At the tip of a steel support arm, this nut guides an upright jack screw, a Tr 64 x 12 of C45 that is turned by hand under up to 25 kN. The arm ends in two upright side plates, each 10 thick and 122 high, with outer faces 96 apart; they stop 30 short of the screw's axis, and the nut must pass the full load into them. The thread is greased by brush and stands in dust and weld spatter. It should turn freely after the arm is finished, and the screw must not rock noticeably. Production is 80 a year.

A bronze nut would run better but could not be welded to the arm, and would need a housing and a retainer. The screw turns slowly and seldom, so I use S355 and weld the nut straight in.

Hexagon bar, 90 mm across flats, suits the joint. With one corner pointing into the arm, two of its flanks meet the side plates' ends, and no shaping is needed. It is sawn, bored to 52 mm, threaded, faced and countersunk.

The length is 122 mm, the full height of the plates. Less the countersinks at its mouths, that gives about 9.5 turns, and 25 kN spreads to 25,000 / (9.5 x π x 58 x 6) = 2.4 MPa, low enough for greased steel on steel. It also guides the screw over about 1.8 diameters. The thread has about 0.35 mm of axial play, to leave room for grease, dirt and some weld shrinkage. Chamfers take off the hexagon's sharp corners. From a plain bore the thread would run out at both faces in a thin, sharp edge that can cut a hand or break off and jam the screw. Both mouths therefore have a 45° countersink, 66 mm across, just wider than the thread's 65 mm.

CAD program (CadQuery, mm):

```python
"""Jack nut. Tr 64 x 12."""

import math
import cadquery as cq

NUT_H = 122
NUT_AF = 90
JACK_D = 64
JACK_LEAD = 12
JACK_ROOT = 4.1
JACK_PLAY = 0.4
NUT_CHAMFER = 30
NUT_MOUTH = 66  # countersinks of 45 degrees, just wider than the thread


def section(profile):
    """Half the section of a round piece from (diameter, height) corners."""
    return cq.Workplane("XZ").polyline([(d / 2, z) for d, z in profile]).close()


def thread_grooves(floor_d, mouth_d, floor_w, start, turns):
    """The turns of a right-hand trapezoidal groove of 30 degrees."""
    mouth_w = floor_w + abs(mouth_d - floor_d) * math.tan(math.radians(15))
    groove = section([(floor_d, -floor_w / 2), (mouth_d, -mouth_w / 2), (mouth_d, mouth_w / 2), (floor_d, floor_w / 2)])
    helix = cq.Wire.makeHelix(JACK_LEAD, JACK_LEAD, floor_d / 2)
    turn = cq.Solid.sweep(groove.val(), [], helix, True, True)
    return [turn.moved(cq.Location((0, 0, start + JACK_LEAD * k))) for k in range(turns)]


NUT_BORE, NUT_GROOVE = JACK_D - JACK_LEAD, JACK_ROOT + JACK_PLAY
NUT_LAND, NUT_CORNERS = NUT_AF + 1, 2 * NUT_AF / math.sqrt(3) + 1
NUT_DROP = (NUT_CORNERS - NUT_LAND) / 2 * math.tan(math.radians(NUT_CHAMFER))

envelope = section([
    (0, NUT_MOUTH / 2), (NUT_MOUTH, 0), (NUT_LAND, 0), (NUT_CORNERS, NUT_DROP),
    (NUT_CORNERS, NUT_H - NUT_DROP), (NUT_LAND, NUT_H), (NUT_MOUTH, NUT_H), (0, NUT_H - NUT_MOUTH / 2),
]).revolve(360, (0, 0, 0), (0, 1, 0))

nut = (
    cq.Workplane("XY")
    .polygon(6, 2 * NUT_AF / math.sqrt(3))
    .circle(NUT_BORE / 2)
    .extrude(NUT_H)
    .intersect(envelope)
)
for turn in thread_grooves(JACK_D + 1, NUT_BORE - 2, NUT_GROOVE, -JACK_LEAD, 12):
    nut = nut.cut(turn, clean=False)

result = nut
```
